This plate is the head of a delta picking robot, 60 a year, indoors. From the tool axis, y to the rear, it rests on two column caps with M12 threads at x = ±363 ± 118 and y = 430, 545 and 745, and 10 mm dowels at (−245, 488) and (481, 488); the columns' pitch is a welded size. Three shoulder axes lie 226 mm out at −30°, 90° and 210°, 78 mm below it. Their 38 mm wide arms swing up through it, the rear one with its elbow, 128 mm wide plus swinging rods, about 505 to 555 mm out. A tool drive with a 140 mm flange and 90 mm spigot sits on the axis, 30 mm above the underside. Two 40 mm wide girders lie on top at x = ±245. Each shoulder reacts 540 N m, and a damper 138 mm out pushes up with 23 kN in a crash.

Everything is located from this plate, so its seats are cut in one set-up and its holes are made through a jig. At 60 a year it is routed from 45 mm precision-milled 6061-T6 on a vacuum table; all pockets open upward for that.

The full 45 mm stays where load enters: round the centre, beside the arm slots, round the caps' screws and in 44 mm wide lands under the girders. Between them, pockets go down to a 10 mm floor with 16 mm ribs. The dampers' M12 threads are 25 mm deep from below.

Each arm slot is 56 mm wide, 9 mm clear of the arm on either side, and starts 236 mm out. At the rear it opens into a bay of 280 × 219 mm for the elbow and its rods. The tool drive sits in a 150 mm well.

The right dowel has a round hole. The left one has a slot with 4 mm of float across the machine, as the welded pitch varies. The left cap's six screws don't share that float: a 13.5 mm hole lets an M12 screw move only 0.75 mm either way, against the slot's 2 mm, so at a pitch 2 mm out they would miss threads cut before welding by 1.25 mm. The caps' designer is therefore asked to have the left cap's M12 holes drilled and tapped after the stand is welded, through a jig set on both dowels, within 0.5 mm of their places from the right dowel. This plate's holes stay round, with 0.25 mm left for their own error.

CAD program (build123d, mm):

```python
"""Main plate."""

import math
from functools import cache
from types import SimpleNamespace as Sizes
from build123d import *

def sin(a): return math.sin(math.radians(a))


def cos(a): return math.cos(math.radians(a))


def tan(a): return math.tan(math.radians(a))


def polar(r, a): return r * cos(a), r * sin(a)


def circle_of(d, count, first=0): return [polar(d / 2, first + 360 * k / count) for k in range(count)]


def corners(x, y): return [(-x, -y), (x, -y), (x, y), (-x, y)]


def turned(a, r, t): return r * cos(a) - t * sin(a), r * sin(a) + t * cos(a)


ARMS = (-30, 90, 210)  # where the three upper arms point
SHOULDER_R = 226
LEAD = 0.5  # lead-in of bores and spigots
SLIP = 0.05
COLUMN_X = 363
COLUMN_Y = 668
CAP_SCREWS = [(x, y) for x in (-118, 118) for y in (-238, -123, 77)]
CAP_DOWEL = (118, -180)
EARTH_LEDGE = 34
DUCT_W, DUCT_L, DUCT_R = 156, 110, 14  # cable way through cap and plate
PLATE_T = 45
PLATE_FLOOR = 10
HEAD_X, HEAD_BACK, HEAD_FRONT, HEAD_SLANT = 510, 780, 538, 382  # the six sides, from the tool axis
HEAD_R, NOSE_R = 55, 85  # the corners; the two at the nose are wider
SLOT_W, SLOT_ROOT, SLOT_MOUTH_R = 56, 236, 10
BAY_W, BAY_FRONT, BAY_BACK = 280, 381, 600  # the rear elbow rises through the plate here
RIM, RIB, POCKET_R, SLOT_RIM, BRACKET_PAD, HUB_R = 26, 16, 12, 58, 72, 120  # pockets under the hood
RIB_R = 148  # a rib runs beside each motor
WELL_D, WELL_BORE, WELL_FLOOR = 150, 90, 30  # seat of the fourth drive
DOWEL_FLOAT = 4  # the left dowel stands in a slot, as the columns' pitch is a welded size
GIRDER_X = COLUMN_X + CAP_SCREWS[0][0]
GIRDER_LAND = 44
GIRDER_Y = [-30 + 115 * k for k in range(4)]  # its own screws, ahead of the cap
EYES = [(-481, 645), (481, 645), (0, -102)]  # lifting eyes under the hood, round the centre of mass
FAN_BORE = 76
FAN_AT = (56, 165)
FAN_SCREWS = corners(71.5 / 2, 71.5 / 2)
PLUG_HOLES = (32, 26, 26)  # for each motor's plugs
BLOCK_INSET = 15
BLOCKS = [(a, HEAD_SLANT - BLOCK_INSET, t) for a in (ARMS[0], ARMS[2]) for t in (-200, 200)] + [(ARMS[1], HEAD_BACK - BLOCK_INSET, t) for t in (-150, 150)]
BRACKET_SCREWS, BRACKET_DOWELS = [(x, 44) for x in (-88, -64, 64, 88)], [(-76, 54), (76, 54)]  # x and z
POD_SCREWS = [(x, z) for x in (-118, 118) for z in (100, 355)]
ARM_W = 38
ARM_SEAT = 4
OUTPUT_Z = ARM_W / 2 - ARM_SEAT
GUARD_SCREWS = [(x, t) for x in (110, 137) for t in (-49, 49)]
HEEL_BUFFER_M = 12
HEEL_BUFFER_AT = (-88, 0)
MOTOR = Sizes(side=100, pilot=95, pilot_h=5, circle=115, screw=6, flange=10, shaft=24, shaft_l=40, length=250, power=23)
SOCKETS_AT = (0.5, 0.72, 0.92)
REDUCER = Sizes(pilot=110, flange=145, flange_z=29, flange_t=8, screws=circle_of(135, 8, 22.5), length=140, ratio=30, last_stage=5,
                ring=84, sun=16.8, sun_z=66, hub=50, hub_z=100, neck=35, neck_z=88, clamp=(8, 17.5, 116), clamp_screw=6, room=66, plug=14)
MOUNT_SCREWS = circle_of(118, 4, 45)
MOUNT_ANGLE = -45
BOARD_AT = (345, 85)
BOARD_HOLES = corners(54, 29)
USER_AT, USER_D, EARTH_AT = (320, 5), 16, (COLUMN_X + 118, 380)
COMB_Y = 594
COMB_SCREWS = (-81, 81)
PITCH = {3: 0.5, 4: 0.7, 5: 0.8, 6: 1, 8: 1.25, 10: 1.5, 12: 1.75, 16: 2}
CORE = {3: 2.5, 4: 3.3, 5: 4.2, 6: 5, 8: 6.8, 10: 8.5, 12: 10.2}
CLEAR = {3: 3.4, 4: 4.5, 5: 5.5, 6: 6.6, 8: 9, 12: 13.5}
ON_BASE = (Align.CENTER, Align.CENTER, Align.MIN)


def half_section(*points):
    """Radii and heights of a turned shape."""
    with BuildSketch(Plane.XZ) as section:
        Polygon(*points, align=None)
    return section.sketch


def stepped(*steps):
    """The outline (r, z) of a row of diameters, each (d, from, to)."""
    return [point for d, start, end in steps for point in ((d / 2, start), (d / 2, end))]


def rounded(points, radius):
    with BuildSketch() as outline:
        Polygon(*points, align=None)
        fillet(outline.vertices(), radius)
    return outline.sketch


def within(*sides):
    """Corners of the region inside all sides, each (direction of its normal, distance from the origin)."""
    points = corners(2000, 2000)
    for angle, distance in sides:
        over = lambda p: p[0] * cos(angle) + p[1] * sin(angle) - distance
        kept = []
        for p, q in zip(points, points[1:] + points[:1]):
            if over(p) <= 0:
                kept.append(p)
            if over(p) * over(q) < 0:
                share = over(p) / (over(p) - over(q))
                kept.append((p[0] + share * (q[0] - p[0]), p[1] + share * (q[1] - p[1])))
        points = kept
    return points


@cache
def seat(d, depth):
    """A bore with its lead-in, down from z = 0."""
    with BuildPart() as cutter:
        revolve(half_section((0, 0), (d / 2 + LEAD, 0), (d / 2, -LEAD), (d / 2, -depth), (0, -depth)), Axis.Z)
    return cutter.part


@cache
def blind_thread(m, depth):
    """A tapped hole down from z = 0, drilled two pitches deeper."""
    floor = -depth - 2 * PITCH[m]
    with BuildPart() as cutter:
        revolve(half_section((0, 0), *stepped((m, 0, -depth), (CORE[m], -depth, floor)), (0, floor - CORE[m] / 2 / tan(70))), Axis.Z)
    return cutter.part


def head_sides(inset=0):
    return [(a, d - inset) for a, d in ((0, HEAD_X), (90, HEAD_BACK), (180, HEAD_X), (ARMS[2], HEAD_SLANT), (270, HEAD_FRONT), (ARMS[0], HEAD_SLANT))]


def head_outline(inset=0):
    with BuildSketch() as outline:
        Polygon(*within(*head_sides(inset)), align=None)
        rows = outline.vertices().sort_by(Axis.Y)
        fillet(rows[2:], HEAD_R - inset)
        fillet(outline.vertices().sort_by(Axis.Y)[:2], NOSE_R - inset)
    return outline.sketch


def plate_pockets():
    """Pockets between each pair of arms, parted by the girders' lands, and those behind the rear motor."""
    pockets, edge, root = [], HEAD_SLANT - RIM, HEAD_SLANT - RIM + RIB
    inner, outer, cap = GIRDER_X - GIRDER_LAND / 2, GIRDER_X + GIRDER_LAND / 2, COLUMN_X + CAP_SCREWS[-1][0] - RIB
    between = [(0, inner), (180, inner)]
    for a, bands in zip(ARMS, ([[]], [between, [(180, -outer)]], [between, [(0, -outer)]])):
        sector = [*head_sides(RIM), (a, edge), (a - 120, edge), (a + 90, -BRACKET_PAD), (a + 150, -SLOT_RIM)]
        for band in bands:
            pockets.append(within(*sector, *band, (a + 180, -RIB_R - RIB / 2)))
            pockets.append(within(*sector, *band, (a, RIB_R - RIB / 2), (a + 120, -HUB_R), (a - 120, edge - RIB / 2)))
    box = lambda x0, x1, y0, y1: [(x0, y0), (x1, y0), (x1, y1), (x0, y1)]
    for s in (-1, 1):
        pockets.append(box(*sorted((s * outer, s * cap)), root, COMB_Y - RIB))
        pockets.append(box(*sorted((s * (BAY_W / 2 + RIB), s * inner)), root, HEAD_BACK - RIM))
    pockets.append(box(-cap, -outer, COMB_Y, HEAD_BACK - RIM))
    pockets.append(box(-BAY_W / 2, BAY_W / 2, BAY_BACK + RIB, HEAD_BACK - RIM))
    return pockets


def at_shoulders(points):
    """Places (x, z) beside a shoulder, in plan, for all three."""
    return [turned(a, SHOULDER_R + x, -z) for a in ARMS for x, z in points]


PLATE_SCREWS = [(s * COLUMN_X + x, COLUMN_Y + y) for s in (-1, 1) for x, y in CAP_SCREWS]  # round on the left too: that cap is to be drilled and tapped after welding, by a jig on both dowels
PLATE_DOWELS = [(s * COLUMN_X + CAP_DOWEL[0], COLUMN_Y + CAP_DOWEL[1]) for s in (-1, 1)]
HOOD_SCREWS = [turned(*block) for block in BLOCKS]
GUARD_HOLES, HEEL_HOLES = at_shoulders(GUARD_SCREWS), at_shoulders([HEEL_BUFFER_AT])
MOUNT_HOLES = [turned(MOUNT_ANGLE, x, y) for x, y in MOUNT_SCREWS]
PILLARS = [(BOARD_AT[0] + x, BOARD_AT[1] + y) for x, y in BOARD_HOLES]
COMB_HOLES = [(COLUMN_X + x, COMB_Y) for x in COMB_SCREWS]
GIRDER_SCREWS = [(s * GIRDER_X, y) for s in (-1, 1) for y in GIRDER_Y]
FAN_HOLES = at_shoulders([(FAN_AT[0] + x, FAN_AT[1] + z) for x, z in FAN_SCREWS])
PLATE_OPENINGS = [(FAN_BORE, at_shoulders([FAN_AT])), *[(d, at_shoulders([(0, OUTPUT_Z + REDUCER.length + at * MOTOR.length)])) for d, at in zip(PLUG_HOLES, SOCKETS_AT)]]
PLATE_TAPPED, LARGE_TAPPED = 15, 25  # depth of the blind threads: M6, and larger
DOWEL_HOLE = 10 + 2 * SLIP

with BuildPart() as plate:
    with BuildSketch() as outline:
        add(head_outline())
        for a in ARMS:
            with Locations(Rot(0, 0, a) * Pos(SLOT_ROOT, 0)):
                RectangleRounded(BAY_BACK - SLOT_ROOT, SLOT_W, POCKET_R, align=(Align.MIN, Align.CENTER), mode=Mode.SUBTRACT)
        with Locations((0, (BAY_FRONT + BAY_BACK) / 2)):
            RectangleRounded(BAY_W, BAY_BACK - BAY_FRONT, POCKET_R, mode=Mode.SUBTRACT)
        mouths = [Vector(*turned(a, r, t)) for a, r in zip(ARMS, (HEAD_SLANT, BAY_FRONT, HEAD_SLANT)) for t in (-SLOT_W / 2, SLOT_W / 2)]
        fillet([v for v in outline.vertices() if any((Vector(v) - m).length < 1 for m in mouths)], SLOT_MOUTH_R)
        for d, places in PLATE_OPENINGS:
            with Locations(*places):
                Circle(d / 2, mode=Mode.SUBTRACT)
        with Locations(PLATE_DOWELS[0]):
            SlotCenterToCenter(DOWEL_FLOAT, DOWEL_HOLE, mode=Mode.SUBTRACT)
        with Locations((COLUMN_X, COLUMN_Y + EARTH_LEDGE / 2)):
            RectangleRounded(DUCT_W, DUCT_L + EARTH_LEDGE, DUCT_R, mode=Mode.SUBTRACT)
    extrude(amount=PLATE_T)
    with BuildSketch(Plane.XY.offset(PLATE_FLOOR)):
        for pocket in plate_pockets():
            add(rounded(pocket, POCKET_R))
    extrude(amount=PLATE_T, mode=Mode.SUBTRACT)
    with Locations((0, 0, WELL_FLOOR)):
        Cylinder(WELL_D / 2, PLATE_T, align=ON_BASE, mode=Mode.SUBTRACT)
        add(seat(WELL_BORE, WELL_FLOOR), mode=Mode.SUBTRACT)
    for d, places in ((CLEAR[12], PLATE_SCREWS), (DOWEL_HOLE, PLATE_DOWELS[1:]), (CLEAR[8], at_shoulders(BRACKET_SCREWS)), (8 + SLIP, at_shoulders(BRACKET_DOWELS)),
                      (CLEAR[5], HOOD_SCREWS), (5, at_shoulders(POD_SCREWS)), (4, PILLARS + FAN_HOLES), (USER_D, [USER_AT])):
        with Locations(*places):
            Hole(d / 2)
    with Locations(*[(x, y, PLATE_T) for x, y in (*GUARD_HOLES, *COMB_HOLES, EARTH_AT)], *[(x, y, WELL_FLOOR) for x, y in MOUNT_HOLES]):
        add(blind_thread(6, PLATE_TAPPED), mode=Mode.SUBTRACT)
    with Locations(*[(x, y, PLATE_T) for x, y in GIRDER_SCREWS + EYES]):
        add(blind_thread(12, LARGE_TAPPED), mode=Mode.SUBTRACT)
    with Locations(*[Pos(x, y) * Rot(180, 0, 0) for x, y in HEEL_HOLES]):
        add(blind_thread(HEEL_BUFFER_M, LARGE_TAPPED), mode=Mode.SUBTRACT)

result = plate.part
```
